Background: a window cleaning robot wipes with a 2 mm microfibre fleece. The part wanted here joins that fleece to the robot, and buyers pull it off to wash it.

Requirements, in mm from the robot's middle, with X the travel:
- It lies against a flat plate, 216 square, and may add about 1 of thickness.
- Hook tape is stuck to the plate: 128 x 14 along Y ±57 and along X ±94; 162 x 6 along Y ±101.7; 22 x 28 at (±70, ±81), long side in Y.
- Lips of 112.4 x 24.4, R3.2, stand round the two drive belts at (0, ±85).
- Rollers of 21 diameter turn at (±99.5, ±99.5) and shift by ±2 with the plate.
- Suction must reach the glass over at least 150 x 75 in the middle.
- 7 N of drag in any direction, wet; machine washable.

Hook tape on the plate asks for loops on this side, so the backing is a coated loop velour, 1 mm thick. It is flat with plain openings, and one stroke of a steel-rule die cuts it.

The outline is 211 mm square, which still covers the outermost tape at 104.7 mm. The corners are cut back to 84 mm; the rollers begin at 89 mm. The middle opening is 160 x 80 mm with 12 mm corners.

The two belt openings are cut to the size of the lips. These place the cloth as it is pressed on, and keep its edge away from the belts. Outside each belt a strip only 8.3 mm wide remains, and the 6 mm tape holds it down.

All the tapes together cover 11,600 mm², so 7 N of drag is less than 1 kPa of shear. The fleece is sewn on round every edge, which also keeps both layers from fraying in the wash.

The model, in CadQuery:

```python
"""Cloth backing."""

import cadquery as cq

HALF = 108
NOTCH = 85
BACKING_T = 1
CLOTH_WINDOW = (160, 80)
CLOTH_HALF = 105.5
TRACK_SLOT = (110, 22)
LIP_T = 1.2
TRACK_Y = 85


def plate(half, notch, thickness):
    """A square with its corners cut back for the rollers."""
    size = 2 * HALF - notch
    spacing = 2 * HALF + notch
    corners = (
        cq.Workplane("XY")
        .rarray(spacing, spacing, 2, 2)
        .rect(size, size)
        .extrude(thickness)
        .edges("|Z")
        .fillet(10)
    )
    return cq.Workplane("XY").rect(2 * half, 2 * half).extrude(thickness).cut(corners)


thickness = BACKING_T

window = (
    cq.Workplane("XY")
    .rect(*CLOTH_WINDOW)
    .extrude(thickness)
    .edges("|Z")
    .fillet(12)
)

lips = (
    cq.Workplane("XY")
    .pushPoints([(0, TRACK_Y), (0, -TRACK_Y)])
    .rect(*[size + 2 * LIP_T for size in TRACK_SLOT])
    .extrude(thickness)
    .edges("|Z")
    .fillet(2 + LIP_T)
)

result = plate(CLOTH_HALF, NOTCH - 1, thickness).cut(window).cut(lips)
```
